We need the bed of a belt-driven table axis, 800 a year. It lies on a flat 5 mm deck and carries a table of 8.6 kg; the belt pulls up to 120 N.

Datum: centreline x, deck top z, and y running back.
- End plates: inner faces at y 21 and 565, 114 mm wide; M4 screws at x ±43, z 8.5.
- Two 12 mm rails at x ±25, y 30 to 556, seated at z 5, M3 screws. One needs a straight edge to lie against.
- Idler on an M5 bolt at y 42, its washer at z 3.
- Motor at y 527 on a plate under the bed, moved ±2.5 mm to tension the belt; three M4 screws at (-3.8, -24) and (±11, 21) from its shaft. Pulley flanges 21 mm.
- Home sensor: M3 at x ±3.7, y 74; lead at y 81.
- Deck: M4 at x ±35, y 45, 305, 470; 4 mm dowels at x -35, y 90 and 440. It is open under the motor (x ±32, y 485 to 560.5), the idler's nut (16 mm hole) and the sensor's lead (9 mm hole).
- The carriage's arms pass out sideways at z 18 to 22.
- A cover as wide as the end plates lies over the bed; its edges come down to z 23.

Solder dust is about.

The bed has one section over 544 mm, so it is extruded in 6063-T6 and sawn. The deck supports it over most of its length, which lets the floor stay thin.

- The rail pads are 5 mm thick, which gives the M3 rail screws 4.5 mm of thread. Between them a channel 38 mm wide drops to 3 mm for the idler's washer and the belt.
- A shoulder rises 1.5 mm above one pad as the first rail's straight edge. It and the rail seats are routed, since an extruded face isn't true enough.
- Side walls 3 mm thick and 17 mm high keep out dust that is swept along the deck, and end 1 mm under the carriage's arms. The 6 mm slot between wall and cover stays open for the arms, so fine dust still gets in, and the rails must be wiped and greased regularly.
- Ribs at x ±43 hold open ports of 3.3 mm, which are tapped M4 for the end plates.

The motor's three screws and its pulley pass through slots 5 mm longer than they are wide, so the whole motor draws back to tension the belt. One dowel has a round hole and the other a slot along y, so they set the direction without fighting over their distance.

The part in build123d (millimetres):

```python
"""Y bed."""

import math
from collections import namedtuple
from build123d import *

UP = (0, 0, 1)
FRONT = (0, -1, 0)
BOTH = (-1, 1)
CUT = Mode.SUBTRACT
PITCH = {3: 0.5, 4: 0.7, 5: 0.8, 6: 1, 8: 1.25}
TAP_DRILL = {3: 2.5, 4: 3.3, 5: 4.2, 6: 5, 8: 6.8}
CLEARANCE = {2.9: 3.4, 3: 3.4, 4: 4.5, 4.2: 4.6, 5: 5.5, 6: 6.6, 8: 9}
SINK = 2.24  # a countersink over its thread, ISO 10642
POINT = 0.3  # a 118 degree drill's point over its diameter
LEAD_IN = 0.5  # chamfer at the mouth of a bearing seat
WASHERS = {4: (4.3, 9, 0.8), 5: (5.3, 10, 1), 8: (8.4, 16, 1.6)}  # ISO 7089
DOWEL_D, DOWEL_L, DOWEL_SLIP = 4, 12, 0.1  # ISO 2338 m6: tight in one piece, a slip fit in the other
Bore = namedtuple("Bore", "kind seats d depth")  # through, blind, flat, sunk, reamed, blind reamed, seat, tap or blind tap
Window = namedtuple("Window", "plane sketch depth")


def facing(point, way):
    return Location(Plane(point, z_dir=way))


class Screws(namedtuple("Screws", "kind d length seats")):
    """Like screws of one joint. A seat's z axis points out of the head."""

    def at(self, *places):
        return self._replace(seats=[place * seat for place in places for seat in self.seats])


def screws(kind, d, length, way, points):
    return Screws(kind, d, length, [facing(point, way) for point in points])


def holes(d, depth, way, points, kind="through"):
    return Bore(kind, [facing(point, way) for point in points], d, depth)


def clearance(joint, depth=None):
    return Bore("sunk" if joint.kind == "sunk" else "through", joint.seats, CLEARANCE[joint.d], depth or joint.length)


def tapped_through(joint, depth=None, start=0):
    return Bore("tap", [seat * Pos(0, 0, -start) for seat in joint.seats], joint.d, (depth or joint.length + 3) - start)


def dowels(way, points):
    """Their seats lie in the face where two pieces meet."""
    return screws("dowel", DOWEL_D, DOWEL_L, way, points)


def reamed(joint, above=0, below=0, kind="reamed", play=0):
    """A dowel's hole, from above its seat to below it."""
    return Bore(kind, [seat * Pos(0, 0, above) for seat in joint.seats], joint.d + play, above + below)


def grid(xs, ys, zs):
    return [(x, y, z) for x in xs for y in ys for z in zs]


def about(middle, half):
    return middle - half, middle + half


DECK_FRONT = 16
CHANNEL_Z, CHANNEL_HALF, PAD_Z = 3, 19, 5
RAIL_X = 25
RAIL_PITCH = 25
RAIL_SEAT = 3.5
DATUM = (-CHANNEL_HALF, 1.5 - CHANNEL_HALF), (CHANNEL_Z - 1, PAD_Z + 1.5)  # a milled shoulder for the first rail; the carriage sets the second
FLANGE_R = 10.5
TENSION = 2.5
SENSOR_AHEAD = 29
SENSOR_FOOT = 3
IDLER_Z = (4, 16)
SENSOR_SCREWS = screws("cap", 3, 6, UP, grid((-3.7, 3.7), [-7], [SENSOR_FOOT]))
TENSION_SCREWS = screws("button", 4, 8, UP, [(x, y, CHANNEL_Z + WASHERS[4][2]) for x, y in ((-3.8, -24), (-11, 21), (11, 21))])  # they hold the motor's plate, clear of belt and anchor
IDLER_BOLT, IDLER_SCREW = (screws(kind, 5, length, UP, [(0, 0, IDLER_Z[1])]) for kind, length in (("button", 25), ("locked button", 20)))  # with a nut; into a thick bed
Drive = namedtuple("Drive", "idler motor rail blocks plate home toward bottom")
Y_DRIVE = Drive(42, 527, (30, 556), (-55, 55), 4, 110, -1, 0)


def rail_holes(length):
    count = int((length - 15) // RAIL_PITCH) + 1
    return [(length - (count - 1) * RAIL_PITCH) / 2 + k * RAIL_PITCH for k in range(count)]


def rail_screws(drive):
    """Every third hole of a rail takes a screw, and both end holes."""
    ys = [drive.rail[0] + y for y in rail_holes(drive.rail[1] - drive.rail[0])]
    return screws("cap", 3, 8, UP, grid(about(0, RAIL_X), sorted({*ys[::3], ys[-1]}), [PAD_Z + RAIL_SEAT]))


def sensor_place(drive):
    return Pos(0, drive.home + drive.toward * SENSOR_AHEAD, CHANNEL_Z) * Rot(0, 0, 180 * (drive.toward > 0))


HOUSING_HALF = 57
HOUSING_REAR = 570
END_T = 5
BED_ENDS = (DECK_FRONT + END_T, HOUSING_REAR - END_T)
BED_WALL, BED_SIDE_H, BED_PORT, BED_BOSS = 3, 17, (43, 8.5), 3.8
END_BED_SCREWS = screws("pan", 4, 12, FRONT, grid(about(0, BED_PORT[0]), [0], [BED_PORT[1]]))
END_PLATES = [Pos(0, DECK_FRONT, 0), Pos(0, HOUSING_REAR, 0) * Rot(0, 0, 180)]
BED_SCREWS = screws("button", 4, 10, UP, grid((-35, 35), (45, 305, 470), [PAD_Z]))  # from above, so that Y units and deck lift off the standing machine
BED_PIN, BED_SLOT_PIN = (dowels(UP, [(-35, y, 0)]) for y in (90, 440))  # they set the bed's direction on the deck: one in a hole, one in a slot


def at_y(y):
    """Sketch in x and z; extrudes to the front."""
    return Plane.XZ.offset(-y)


def at_z(z):
    return Plane.XY.offset(z)


def outline(*corners, r=0):
    """A face through corners (x, y) or (x, y, radius); r rounds those that give no radius."""
    points = [Vector(c[0], c[1]) for c in corners]
    ends, edges = [], []
    for k, (corner, here) in enumerate(zip(corners, points)):
        radius = corner[2] if len(corner) > 2 else r
        back, on = (points[k - 1] - here).normalized(), (points[(k + 1) % len(points)] - here).normalized()
        half = math.radians(back.get_angle(on)) / 2
        reach = radius / math.tan(half)
        crown = here + (back + on).normalized() * (radius / math.sin(half) - radius) if radius else None
        ends.append((here + back * reach, crown, here + on * reach))
    for (_, _, start), (first, crown, last) in zip([ends[-1], *ends], ends):
        if (first - start).length > 1e-6:
            edges.append(Edge.make_line(start, first))
        if crown is not None:
            edges.append(Edge.make_three_point_arc(first, crown, last))
    face = Face(Wire(edges))
    return face if face.normal_at().Z > 0 else -face


def oblong(xs, ys, r=0):
    return outline((xs[0], ys[0]), (xs[1], ys[0]), (xs[1], ys[1]), (xs[0], ys[1]), r=r)


def symmetric(*half, r=0):
    """An outline from its right half, listed from the bottom round to the top."""
    return outline(*half, *((-c[0], *c[1:]) for c in reversed(half)), r=r)


def slots(points, length, width, angle=90):
    with BuildSketch() as sketch:
        with Locations(*points):
            SlotCenterToCenter(length, width, rotation=angle)
    return sketch.sketch


def screw_ports(d, ports):
    """Open screw ports in the section under way: (x, y, the angle toward which it opens)."""
    for x, y, angle in ports:
        with Locations(Pos(x, y) * Rot(0, 0, angle)):
            Circle(TAP_DRILL[d] / 2, mode=CUT)
            Rectangle(d + 1, 0.6 * TAP_DRILL[d], align=(Align.MIN, Align.CENTER), mode=CUT)


def pad(plane, face, amount, mode=Mode.ADD):
    """Extrudes a sketch from a plane into the piece under way."""
    extrude(plane * face, amount, plane.z_dir, mode=mode)


def bore_section(bore):
    """Half of a hole's section, from its mouth down."""
    r, depth = bore.d / 2, bore.depth
    if bore.kind == "sunk":
        mouth = SINK * next(d for d in PITCH if CLEARANCE[d] == bore.d) / 2
        wall = [(mouth, 0), (r, r - mouth), (r, -depth), (0, -depth)]
    elif bore.kind == "seat":
        wall = [(r + LEAD_IN, 0), (r, -LEAD_IN), (r, -depth), (0, -depth)]
    elif bore.kind in ("blind", "blind reamed"):
        wall = [(r, 0), (r, -depth), (0, -depth - POINT * bore.d)]
    elif bore.kind == "blind tap":
        core, end = TAP_DRILL[bore.d], depth + 2 * PITCH[bore.d]
        wall = [(r, 0), (r, -depth), (core / 2, -depth), (core / 2, -end), (0, -end - POINT * core)]
    else:
        wall = [(r, 0), (r, -depth), (0, -depth)]
    return Plane.XZ * outline((0, 0), *wall)


def machined(part, *features):
    """Cuts holes and windows in the piece under way, and keeps them and the blank with it for its programs."""
    blank = part.part
    for feature in features:
        if isinstance(feature, Window):
            pad(feature.plane.offset(-feature.depth), feature.sketch, feature.depth, CUT)
        else:
            with Locations(*feature.seats):
                add(Solid.revolve(bore_section(feature), 360, Axis.Z), mode=CUT)
    part.part.blank, part.part.features = blank, features


def drive_features(drive):
    """What the bed of a belt axis needs: tapped holes for rails and sensor, the idler's hole, and slots in which the motor's plate is drawn back."""
    top, floor, idler = at_z(CHANNEL_Z), CHANNEL_Z - drive.bottom, [(0, drive.idler, CHANNEL_Z)]
    bolts = [(seat.position.X, drive.motor + seat.position.Y) for seat in TENSION_SCREWS.seats]
    return [
        tapped_through(rail_screws(drive), PAD_Z + RAIL_SEAT - drive.bottom),
        tapped_through(SENSOR_SCREWS.at(sensor_place(drive)), SENSOR_FOOT + floor),
        holes(IDLER_SCREW.d, floor, UP, idler, "tap") if drive.bottom else holes(IDLER_BOLT.d + 0.2, floor, UP, idler),
        holes(5.5, floor, UP, [sensor_place(drive).position]),
        Window(top, slots([(0, drive.motor)], 2 * TENSION, 2 * FLANGE_R + 2), CHANNEL_Z),
        Window(top, slots(bolts, 2 * TENSION, CLEARANCE[4]), CHANNEL_Z),
    ]


x, z = BED_PORT
with BuildPart() as part:
    with BuildSketch(at_y(BED_ENDS[1])):
        add(symmetric((HOUSING_HALF, 0, 0.5), (HOUSING_HALF, BED_SIDE_H, 0.5), (HOUSING_HALF - BED_WALL, BED_SIDE_H, 0.5), (HOUSING_HALF - BED_WALL, BED_WALL, 1), (x + BED_BOSS, BED_WALL, 1),
                      (x + BED_BOSS, z + BED_BOSS, 3), (x - BED_BOSS, z + BED_BOSS, 3), (x - BED_BOSS, PAD_Z), (CHANNEL_HALF, PAD_Z), (CHANNEL_HALF, CHANNEL_Z)))
        add(oblong(*DATUM))
        screw_ports(4, [(side * x, z, 90) for side in BOTH])
    extrude(amount=BED_ENDS[1] - BED_ENDS[0])
    machined(part, *drive_features(Y_DRIVE), clearance(BED_SCREWS), tapped_through(END_BED_SCREWS.at(*END_PLATES)), reamed(BED_PIN, above=PAD_Z, play=DOWEL_SLIP),
             Window(at_z(PAD_Z), slots([tuple(BED_SLOT_PIN.seats[0].position)[:2]], 3, DOWEL_D + DOWEL_SLIP), PAD_Z))

result = part.part
```
